Ten a year: a propeller for an electric underwater thruster. It must push water away from the motor while the shaft turns anticlockwise, seen from the shaft's free end. It also runs in reverse.

Datum is the face of the 20 mm thrust washer it sits against. The shaft is 9.94 mm in diameter up to 32 mm from there, then M8 for a washer and lock nut; the washer should seat at 34 mm. A 3 mm cross pin, 20 mm long, sits in the shaft at 4 mm. A nozzle with a 99 mm bore surrounds the propeller from −2 to 60 mm.

The motor gives 1.6 N m at 3,450 rpm and 3.2 N m for moments. Expected thrust is 140 N. Seawater, sand and bits of weed. The crew changes it on deck.

The shaft's direction makes this a left-handed screw. Twisted blades at ten a year suit sintered PA12: no tool, no corrosion, and only the 10 mm bore is reamed.

The diameter is 96 mm, 1.5 mm clear of the nozzle all round. Four blades have 100 mm pitch and widen towards the tip, where the nozzle keeps water from spilling round them. They thin from about 5 mm at the root to 2.5 mm. A quarter of thrust and torque, about 37 N at 34 mm radius, bends the root by some 13 MPa; PA12 bears over 40.

The hub is 34 mm long and tapers from 34 to 24 mm across. A slot in its rear face, 6 mm deep, drops over the cross pin, so the hub slides off once the nut is undone. At 3.2 N m the pin presses on each flank with 213 N over 5 mm of its length. A round pin meets a flat flank along a line, so it beds into the PA12 until, at 40 MPa, the strip is 1.1 mm wide. That is a dent 0.1 mm deep: a little more play, but the pin still drives.

The model, in FreeCAD:

```python
"""Left propeller."""

import math

import FreeCAD as App
import Part
from FreeCAD import Vector

HUB_BORE_R = 5
HUB_Z, HUB_L, HUB_R, HUB_TIP_R = 194, 34, 17, 12
DRIVE_PIN = 3
DRIVE_PIN_L = 20
DRIVE_PIN_Z = 198
PROP_R, PROP_PITCH, PROP_Z, BLADES = 48, 100, 212, 4
BLADE_ROWS = [(9, 20, 5), (22, 31, 4.5), (36, 40, 3.5), (50, 46, 2.5)]  # radius, chord, thickness

Z_AXIS = Vector(0, 0, 1)

hand = -1

sections = []
for r, chord, thickness in BLADE_ROWS:
    angle = hand * math.atan2(PROP_PITCH, math.tau * r)
    center = Vector(r, 0, PROP_Z - HUB_Z)
    along = Vector(0, math.cos(angle), math.sin(angle))
    across = Vector(0, -math.sin(angle), math.cos(angle))
    ellipse = Part.Ellipse(center + along * (chord / 2), center + across * (thickness / 2), center)
    sections.append(Part.Wire([ellipse.toShape()]))
blade = Part.makeLoft(sections, True, False, False, 8)

# The cylinder's seam is turned away from the blade tip
envelope = Part.makeCylinder(PROP_R, HUB_L).rotated(Vector(0, 0, 0), Z_AXIS, 180)
blade = blade.common(envelope)

hub = Part.makeCone(HUB_R, HUB_TIP_R, HUB_L)
blades = [blade.rotated(Vector(0, 0, 0), Z_AXIS, 45 + k * 360 / BLADES) for k in range(BLADES)]
piece = hub.multiFuse(blades)

piece = piece.cut(Part.makeCylinder(HUB_BORE_R, HUB_L + 2, Vector(0, 0, -1)))

slot_l = DRIVE_PIN_L + 1
slot_w = DRIVE_PIN + 0.3
slot_h = 2 * (DRIVE_PIN_Z - HUB_Z) + DRIVE_PIN + 1
piece = piece.cut(Part.makeBox(slot_l, slot_w, slot_h, Vector(-slot_l / 2, -slot_w / 2, -slot_h / 2)))

result = piece.removeSplitter()
Part.show(result)
```
